Please draw the bracket that holds three antennas at the tail of a small racing drone. Coordinates are from the ground under the middle of the rotors, +y aft.

It stands on a seat at z 15.5 and is held by two 2.2 mm tapping screws at (±2.8, 81). An SMA bulkhead socket, 6.35 mm thread and 8 mm hexagon, points straight aft at x 0, z 28.5, with its panel at y 88. It carries a 9 g antenna whose weight acts about 50 mm behind the panel; in hard flight that is 0.5 N, and crashes will knock it. Two receiver aerials in 2 mm tubes must point aft at right angles to each other, starting near x ±10, y 91, and stay within the body's width. The body around it leaves 14.6 mm each side of the centre and a ceiling at z 34.7. We build 2,000 a year.

The antenna is a lever on a small foot, so the bracket is a channel: a wall 2.2 mm thick at the socket, a 2.1 mm foot, and a 1.8 mm gusset up each side. The 10.8 mm between the gussets leaves room for the socket's hexagon, which is 9.2 mm over its corners.

Each aerial passes through a small wing set at 45°, square to its hole. To stay within the body's width, the aerials cross behind the tail. Their holes are therefore at z 20.4 and 18, which leaves 0.4 mm between the 2 mm tubes.

I mould it in glass-filled nylon, which is stiff in thin walls and doesn't screen the aerials as metal would. The walls taper upward, and a slide forms the SMA hole. The aerial holes slant across both the mould's opening and that slide, so they are drilled in a jig at 2.1 mm.

The model, in build123d:

```python
"""Tail piece."""

import math
from build123d import *

M2_CLEAR = 2.4
DRAFT = 0.6
TAIL_WALL_Y, TAIL_Z, TAIL_T, TAIL_HALF, TAIL_TOP, TAIL_FOOT_Y, TAIL_FOOT_T, TAIL_GUSSET_T, TAIL_SCREW = 88, 15.5, 2.2, 7.2, 34, 78, 2.1, 1.8, (2.8, 81)
WING_AT, WING_L, WING_TOP = (9.6, 91), 9, 23.5
AERIAL_HOLE = 2.1
AERIAL_SPREAD = 45
AERIAL_ZS = (20.4, 18)
SMA_Z = 28.5
SMA_D = 6.35
ON_Z = (Align.CENTER, Align.CENTER, Align.MIN)


def level(z):
    return Plane.XY.offset(z)


def station(y):
    """A plane across the body, with sketch axes x and z. Its normal points forward."""
    return Plane.XZ.offset(-y)


def polar(r, angle):
    return r * math.cos(math.radians(angle)), r * math.sin(math.radians(angle))


def slope(angle):
    return math.tan(math.radians(angle))


def drafted(width, length, at, z, height, angle=DRAFT, ends=None):
    """A block that stands on z and narrows upward, or with a negative height hangs from it and narrows downward. Its front and back may lean by an angle of their own."""
    with BuildPart() as block:
        for rise in (0, height):
            with BuildSketch(level(z + rise)), Locations(at):
                Rectangle(width - 2 * abs(rise) * slope(angle), length - 2 * abs(rise) * slope(ends or angle))
        loft(ruled=True)
    return block.part


TAIL_SCREWS = [(side * TAIL_SCREW[0], TAIL_SCREW[1]) for side in (1, -1)]


def aerial_plane(side):
    """Where an aerial passes its wing of the tail piece; the normal points along it, aft and across."""
    x, y = polar(1, 90 + side * AERIAL_SPREAD)
    return Plane((side * WING_AT[0], WING_AT[1], AERIAL_ZS[side < 0]), x_dir=(0, 0, 1), z_dir=(x, y, 0))


def sma_hole():
    with BuildSketch(station(TAIL_WALL_Y)) as sketch, Locations((0, SMA_Z)):
        Circle(SMA_D / 2 + 0.1)
    return sketch.sketch


def tail_blank():
    """A pylon of channel section for the antenna, with a swept wing at each side."""
    height, length = TAIL_TOP - TAIL_Z, TAIL_WALL_Y - TAIL_FOOT_Y
    with BuildPart() as tail:
        for side in (1, -1):
            add(drafted(TAIL_GUSSET_T, length, (side * (TAIL_HALF - TAIL_GUSSET_T / 2), TAIL_WALL_Y - length / 2), TAIL_Z, height))
        with BuildSketch(Plane.YZ):
            Polygon((TAIL_FOOT_Y - 1, TAIL_Z + TAIL_FOOT_T), (TAIL_WALL_Y - 3, TAIL_TOP + 1), (TAIL_FOOT_Y - 1, TAIL_TOP + 1), align=None)
        extrude(amount=TAIL_HALF, both=True, mode=Mode.SUBTRACT)
        add(drafted(2 * TAIL_HALF, TAIL_T + 2 * (SMA_Z - TAIL_Z) * slope(DRAFT), (0, TAIL_WALL_Y), TAIL_Z, height))
        add(drafted(2 * TAIL_HALF, length, (0, TAIL_WALL_Y - length / 2), TAIL_Z, TAIL_FOOT_T))
        for side in (1, -1):
            with BuildSketch(level(TAIL_Z)), Locations((side * WING_AT[0], WING_AT[1])):
                Rectangle(WING_L, TAIL_T, rotation=side * AERIAL_SPREAD)
            extrude(amount=WING_TOP - TAIL_Z, taper=DRAFT)
        with Locations(*[(x, y, TAIL_Z) for x, y in TAIL_SCREWS]):
            Cylinder(M2_CLEAR / 2, TAIL_FOOT_T, align=ON_Z, mode=Mode.SUBTRACT)
        extrude(sma_hole(), TAIL_T, both=True, mode=Mode.SUBTRACT)
    return tail.part


with BuildPart() as tail:
    add(tail_blank())
    with Locations(aerial_plane(1), aerial_plane(-1)):
        Cylinder(AERIAL_HOLE / 2, 2 * TAIL_T, mode=Mode.SUBTRACT)

result = tail.part
```
